In a hollow robot joint, the gear's thin steel cup is screwed to the output bearing's ring. Design the shaft that clamps the cup, guards the cables and carries the output's angle back to an encoder. The machine has two such joints: 80 shafts a year.

Datum: the face where cup and ring meet; distances run toward the motor.

- Cup bottom: 7 mm thick, 54 mm boss, 26 mm bore. The ring has the same bore. Eight M8 x 25 on a 40 mm circle; the ring is threaded.
- Two 5 mm dowels on a 45 mm circle, midway between screws, must not creep out of the cup.
- Two ball bearings, bore 20, lie at 24 to 31 and 114 to 121 mm. They must slide on the shaft; the motor's rotor turns round them at 3,000 rpm.
- Encoder ring: bore 20, at 121.5 to 124. A circuit board starts at 127.
- Cables pass inside: an 8 mm wide lug beside wires of 3.6 and 2 mm.
- Greased, closed space.

The shaft is a flange on a long thin tube. A 54 mm flange, 5 mm thick, spreads the pressure of eight M8 screws over the cup's boss. It also covers both dowels, whose outer edges lie at 50 mm, so they can't work out.

A 25.99 mm pilot passes through the cup and 4 mm into the bearing's ring, and so centres one on the other.

The 16 mm bore lets the last lug pass the wires already in place. With a 20 mm journal outside, the wall is 2 mm, enough for a tube that carries only an angle signal and light bearings. The journal is ground to 19.988 mm so that both bearings float on it. Its shoulder stops 1.5 mm before the first one, so the two don't touch. The tube ends flush with the encoder ring, 3 mm short of the board.

42CrMo4, bought hardened and tempered, is turned, drilled, ground and blackened, with no heat treatment afterward that could bend the tube.

CAD program (CadQuery, mm):

```python
"""Large output shaft. Its flange clamps the cup's bottom; its tube guards the harness and brings the output's angle back to the encoder. Both shaft bearings slide on it, clear of the shoulder. The face where cup and ring meet lies at z = -22, and the motor toward -z."""

import cadquery as cq

PILOT = 0.01  # off the diameter of the pilots that centre a gear
FLOAT = 0.012  # off the diameter of a journal on which a bearing floats, ground to g5
CLEAR = {3: 3.4, 4: 4.5, 5: 5.5, 6: 6.6, 8: 9, 10: 11, 12: 13.5}
RING_T = 2.5

# z = 0 is the gear case's outer face; the output looks to +z
n = 8
bearing_w = 22
spline_w = 14
cup_l = 38
boss_d, boss_t = 54, 7
cup_pcd, cup_screw = 40, (8, 25)
clamp_t, bore = 5, 16
inner_bearing = (20, 32, 7)
front_wall = 14
stack, winding, brake_t = 38, 6, 16

cup_z = -bearing_w
spline_back = cup_z - cup_l
spline_front = spline_back + spline_w
wall_back = spline_back - front_wall
stack_front = wall_back - 1 - winding
stack_back = stack_front - stack
brake_front = stack_back - winding - 2
brake_back = brake_front - brake_t
shaft_end = brake_back - 0.5 - RING_T
tube_fit = inner_bearing[0] - FLOAT

boss, r, pilot = cup_z - boss_t, tube_fit / 2, (26 - PILOT) / 2
shoulder = spline_front + 1.5

shaft = (
    cq.Workplane("XY", origin=(0, 0, boss))
    # flange and its screw holes
    .circle(boss_d / 2).extrude(-clamp_t)
    .edges("%CIRCLE").chamfer(0.4)
    .faces(">Z").workplane()
    .polarArray(cup_pcd / 2, 180 / n, 360, n).hole(CLEAR[cup_screw[0]])
    # pilot
    .faces(">Z").workplane().circle(pilot).extrude(cup_z + 4 - boss)
    # shoulder and tube
    .faces("<Z").workplane().circle(r + 1.2).extrude(boss - clamp_t - shoulder)
    .faces("<Z").workplane().circle(r).extrude(shoulder - shaft_end)
    # bore
    .faces("<Z").workplane().hole(bore)
    .faces("<Z or >Z").edges("%CIRCLE").chamfer(0.4)
)

result = shaft
```
